To keep a wearable leg seat behind the foot, a springy bow clasps the heel of the wearer's work shoe. Something has to tie that bow to the shoe, passing under the sole and holding at the toe. It goes on and off by hand with every use.

- Datum: the middle between the bow's two ends. Their inner faces are 76.4 mm apart, and each is a disc 17 mm across.
- Each end offers a 4 mm rivet, whose head, 9 mm across and 0.8 mm high, lies on the shoe's side.
- Heels are 70 to 85 mm wide, and the bow opens to suit.
- Shoes are up to about 300 mm long. The ends of the bow sit some 30 mm ahead of the shoe's back.
- No metal may rub on the shoe.
- It is trodden on, on dusty concrete.
- Two per seat, 40,000 a year.

One elastic piece can do the whole job: two eyes, a fork under the sole and a ring for the toe. It is moulded in TPE, which stretches over different shoes and needs no buckle.

The eyes are 13 mm across and 3.6 mm thick, so they lie 69 mm apart inside, just under the narrowest heel. Each has a recess 9.4 mm wide and 1 mm deep. The 0.8 mm rivet head sinks into it, and only rubber touches the shoe.

From the eyes two cords run inward and meet under the sole. Everything there is 3.6 mm thick with rounded edges, so the wearer hardly stands on a ridge.

The ring is an oval of 48 by 72 mm with a 6 mm band. Relaxed, the loop reaches only 142 mm ahead of the rivets, well short of the toe, so it is always taut when worn. Stretch, and wear under the sole, have to be tested; the loop can be replaced by drilling out two rivets.

CAD program (CadQuery, mm):

```python
"""Shoe loop."""

import math
import cadquery as cq

RUN = 0.2  # moulded holes that turn on a pin, on the diameter
LOOP_RIVET = dict(d=4, grip=5.6, head=9, dome=0.8, roll=6)
YOKE_T = 3
YOKE_ARCS = ((54, 30), (26, 60))  # radius, angle
LOOP_T, LOOP_EYE_D, LOOP_EYE_T, EYE_RECESS, CORD_W = 3.6, 13, 3.6, (9.4, 1), 4.5  # the rivet's head lies sunk in the eye, so that only rubber meets the shoe
LOOP_FORK, LOOP_WAIST, RING_X, RING, RING_W = 66, (54, 15), 118, (24, 36), 6  # the ring is stretched over the toe


def sin(a):
    return math.sin(math.radians(a))


YOKE_HALF = YOKE_ARCS[0][0] * sin(YOKE_ARCS[0][1]) + YOKE_ARCS[1][0] * (1 - sin(YOKE_ARCS[0][1])) - YOKE_T / 2 - 0.3  # at its discs, inside


def outline(*corners):
    """A sketch through corners (x, y) or (x, y, radius)."""
    points = [c[:2] for c in corners]
    sketch = cq.Sketch().polygon(points + points[:1])
    for x, y, r in (c for c in corners if len(c) > 2):
        sketch.reset().vertices(cq.selectors.NearestToPointSelector((x, y, 0))).fillet(r)
    return sketch.reset()


def mirrored(corners):
    return [(c[0], -c[1], *c[2:]) for c in corners]


outer, inner, (waist_x, waist_y) = YOKE_HALF - 0.1, YOKE_HALF - LOOP_EYE_T + 0.1, LOOP_WAIST
neck = RING_X - RING[0] + RING_W + 4
edge = [(5.4, outer), (12, outer, 6), (waist_x, waist_y, 40), (neck, waist_y + 3)]
fork = [(waist_x - 6, waist_y - CORD_W + 0.5, 40), (9, inner, 4), (5.4, inner)]
plan = outline(*mirrored(edge), *edge[::-1], *fork[::-1], (LOOP_FORK + 6, 0, 1.5), *mirrored(fork))

ring_plane = cq.Workplane("XY", origin=(RING_X, 0, -LOOP_T / 2))
ring = ring_plane.ellipse(*RING).extrude(LOOP_T)
ring_hole = ring_plane.ellipse(RING[0] - RING_W, RING[1] - RING_W).extrude(LOOP_T)

eye = cq.Workplane("XZ", origin=(0, YOKE_HALF, 0)).circle(LOOP_EYE_D / 2).extrude(LOOP_EYE_T)
recess_y = YOKE_HALF - LOOP_EYE_T + EYE_RECESS[1]
recess = cq.Workplane("XZ", origin=(0, recess_y, 0)).circle(EYE_RECESS[0] / 2).extrude(recess_y - (inner - 1))
rivet_hole = cq.Workplane("XZ").circle((LOOP_RIVET["d"] + RUN) / 2).extrude(50, both=True)

loop = (
    cq.Workplane("XY", origin=(0, 0, -LOOP_T / 2))
    .placeSketch(plan)
    .extrude(LOOP_T)
    .union(ring)
    .cut(ring_hole)
    .edges(cq.selectors.BoxSelector((waist_x + 20, -waist_y - 5, -1), (neck - 4, waist_y + 5, 1)))
    .fillet(6)
    .edges()
    .filter(lambda e: abs(e.Center().z) > 1 and e.Center().x > 6)
    .fillet(1.2)
    .union(eye)
    .union(eye.mirror("XZ"))
    .cut(recess)
    .cut(recess.mirror("XZ"))
    .cut(rivet_hole)
)

result = loop
```
